Each pipetting probe ends in a steel mandrel under an insulating plastic sleeve. Your part joins the two, seals the liquid line and connects a sense wire to the mandrel.

- **Mandrel:** its top face is the datum. Its port is threaded M6 to 8.5 mm deep and has a flat floor 11 mm down. On that floor lies a ferrule 3.9 mm long, which seals when pressed to 3.5 mm.
- **Sleeve:** it is made of acetal, which melts at about 165 °C. It comes from above, threaded M5 to 12.5 mm deep. Keep the gap between sleeve and mandrel to 5 mm.
- **Line:** a 2 mm tube passes through on the axis.
- **Wire:** 0.7 mm, soldered on after assembly.

The liquid stays in the tube, but the outside gets splashed. The axial force is 42 N at most. Identical probes stand 9 mm apart, so keep the diameter to 8.6 mm. Yearly need: 2,400, with eight in each machine.

The part has to conduct, take solder and carry two small threads, which points to free-cutting brass. Since the liquid stays in its tube, brass can't foul it, and splashes only tarnish the outside.

The lower end is an M6 stud 7.5 mm long. When the collar lands on the mandrel, 11 − 7.5 = 3.5 mm is left for the ferrule, so the collar sets the squeeze and not the fitter's hand. The upper M5 stud is 11.5 mm long and stops 1 mm short of the sleeve's thread end. Both have a 1.5 mm relief at the shoulder, so the faces seat fully. The bore is 2.2 mm for the tube.

The collar is 4 mm high and 8 mm in diameter. A groove 1.5 mm wide and 0.7 mm deep lets the wire lie flush while it is soldered. The sleeve is already on by then, and the brass carries the heat into its thread. Common solder melts at 183 °C or more, which would melt the acetal there. So use tin-bismuth solder, which melts at 138 °C, and take the iron away as soon as it flows. The weakest section is the M5 relief with 7.5 mm², where 42 N gives 6 MPa. Each end is turned, threaded and drilled in its own set-up.

The part in build123d (millimetres):

```python
"""Contact nipple."""

import math
from build123d import *

ADD = Mode.ADD
LINE_BORE = 2.2
STUD_L, RELIEF, NIPPLE_COLLAR, NIPPLE_STUD = 10, 1.5, 4, 6  # thread length of the M5 stud; relief at each shoulder; height of the collar; thread length of the M6 stud
PITCH = {1.6: 0.35, 2: 0.4, 2.5: 0.45, 3: 0.5, 4: 0.7, 5: 0.8, 6: 1, 8: 1.25, 10: 1.5}


def outline(points, plane=Plane.XY):
    """A sketch through corners (a, b), or (a, b, radius) where they are rounded."""
    corners = []
    for before, corner, after in zip([points[-1], *points], points, [*points[1:], points[0]]):
        p = Vector(*corner[:2])
        a, b = (Vector(*before[:2]) - p).normalized(), (Vector(*after[:2]) - p).normalized()
        radius, half = corner[2] if len(corner) > 2 else 0, math.radians(a.get_angle(b)) / 2
        run = radius / math.tan(half)
        corners.append((p + a * run, p + (a + b).normalized() * radius * (1 / math.sin(half) - 1), p + b * run) if radius else (p, p, p))
    edges = []
    for (start, middle, end), following in zip(corners, [*corners[1:], corners[0]]):
        if start != end:
            edges.append(Edge.make_three_point_arc(start, middle, end))
        if (following[0] - end).length > 1e-5:
            edges.append(Edge.make_line(end, following[0]))
    return facing_up(edges, plane)


def facing_up(edges, plane=Plane.XY):
    face = Face(Wire(edges))
    return plane * (face if face.normal_at().Z > 0 else -face)


def turned(profile, mode=ADD):
    """A profile of (radius, z), revolved about z."""
    add(Solid.revolve(outline(profile, Plane.XZ).face(), 360, Axis.Z), mode=mode)


def stud_profile(shoulder, way, d=5, length=STUD_L):
    """A stud with its relief, from the shoulder to the tip."""
    root = d / 2 - 0.75 * PITCH[d]
    return [(r, shoulder + way * z) for r, z in ((root, 0), (root, RELIEF), (d / 2, RELIEF), (d / 2, RELIEF + length - 0.5), (d / 2 - 0.5, RELIEF + length))]


WIRE_GROOVE = (6.6, RELIEF)  # diameter and width

(groove_d, width), top = WIRE_GROOVE, NIPPLE_COLLAR
low, high = (top - width) / 2, (top + width) / 2
with BuildPart() as nipple:
    turned([(LINE_BORE / 2, -RELIEF - NIPPLE_STUD), *stud_profile(0, -1, 6, NIPPLE_STUD)[::-1], (4, 0), (4, low), (groove_d / 2, low), (groove_d / 2, high), (4, high), (4, top),
            *stud_profile(top, 1), (LINE_BORE / 2, top + RELIEF + STUD_L)])

result = nipple.part
```
